The cushion of a passenger seat needs its soft core, for riders of up to 120 kg who may sit for half an hour and shift sideways to get off. It is bonded to a 12 mm plywood board, which reaches from x = 64 to 455 mm and up to 232 mm either side of the centre line (x forward, heights from the board's underside), and carries a 1 mm contact mat at x = 200 to 300 that must feel the rider's weight. A fabric cover 1.5 mm thick goes over it, the backrest's face comes no further forward than x = 17, and the finished cushion may be up to 510 mm wide and 130 mm high; 20 a year.

Cold-cure foam, moulded to shape, gives a rounded cushion without gluing up cut blocks, and a simple tool is enough for 20 a year.

About 80 mm of foam lies under the middle of the seat. That spreads 1,200 N over the board and still passes the weight on to the contact mat. The top rises 3° toward the front, which keeps the rider from sliding forward. Its middle, 244 mm wide, is flat, and the sides rise gently from there: enough to centre the rider, low enough to slide across.

The cushion is widest at a waist 58 mm up, nearly 490 mm with its cover. Below, it draws in toward the board, so the rider's calves have room. The mould parts at that waist, so that neither half is undercut. Every covered face lies 1.5 mm inside the finished shape, to leave room for the fabric. The underside is flat, for bonding.

The model, in CadQuery:

```python
"""Seat foam."""

import math
import cadquery as cq

Z = cq.Vector(0, 0, 1)
CLOTH = 1.5
SEAT_BOARD = 12
SEAT_WAIST = 58
SEAT_PLAN = [(40, 222, 44), (215, 244, 300), (420, 234, 80), (494, 130, 80)]
SEAT_ROWS = [(-4, 22, 0, 0), (25, 9, 0, 0), (SEAT_WAIST, 0, 0, 0), (77, 3, 1.5, 0.4), (87, 14, 2.5, 0.85), (92, 36, 3, 1)]  # height, inset, tilt, how far the face looks up


def corners(points, inset=0):
    """Each corner of a convex profile moved inward, as one point or as the three points of its arc."""
    spots, found = [cq.Vector(p[0], p[1]) for p in points], []
    hand = math.copysign(1, sum(a.cross(b).z for a, b in zip(spots, spots[1:] + spots[:1])))
    for i, spot in enumerate(spots):
        a = (spot - spots[i - 1]).normalized()
        b = (spots[(i + 1) % len(spots)] - spot).normalized()
        radius = points[i][2] - inset if len(points[i]) > 2 else 0
        found.append(rounded(spot + Z.cross(a + b) * (hand * inset / (1 + a.dot(b))), a, b, radius))
    return found


def rounded(spot, a, b, radius):
    """The corner between the directions a and b."""
    if radius <= 0:
        return (spot,)
    half = a.getAngle(b) / 2
    run = radius * math.tan(half)
    return spot - a * run, spot + (b - a).normalized() * (radius / math.cos(half) - radius), spot + b * run


def chain(found):
    """The lines and arcs through corners."""
    run = []
    for i, corner in enumerate(found):
        if len(corner) > 1:
            run.append(cq.Edge.makeThreePointArc(*corner))
        run.append(cq.Edge.makeLine(corner[-1], found[(i + 1) % len(found)][0]))
    return cq.Wire.assembleEdges(run)


def seat_plan(z):
    """The cushion's plan: its front is undercut below the waist."""
    under = max(SEAT_WAIST - z, 0)
    half = [(x - under * 0.25 * (x > 400), y + under * 0.22 * (y > 200), r) for x, y, r in SEAT_PLAN]
    return half + [(x, -y, r) for x, y, r in half[::-1]]


def seat_section(z, inset, tilt, up):
    outline = chain(corners(seat_plan(z), inset + CLOTH * math.sqrt(1 - up * up)))
    return outline.moved(cq.Location((0, 0, z - CLOTH * up), (0, 1, 0), -tilt))


def dish_section(x):
    z = SEAT_ROWS[-1][0] + x * math.tan(math.radians(3))
    half = [(122, z - 11), (260, z + 9), (260, z + 60)]
    outline = chain(corners(half + [(-u, v) for u, v in half[::-1]], -CLOTH))
    return outline.moved(cq.Plane.named("YZ", (x, 0, 0)).location)


body = cq.Workplane(obj=cq.Solid.makeLoft([seat_section(*row) for row in SEAT_ROWS]))
dish = cq.Workplane(obj=cq.Solid.makeLoft([dish_section(x) for x in (0, 520)], True))
below_board = cq.Workplane("XY", origin=(0, 0, SEAT_BOARD)).rect(1200, 1200).extrude(-100)

result = body.cut(dish).cut(below_board)
```
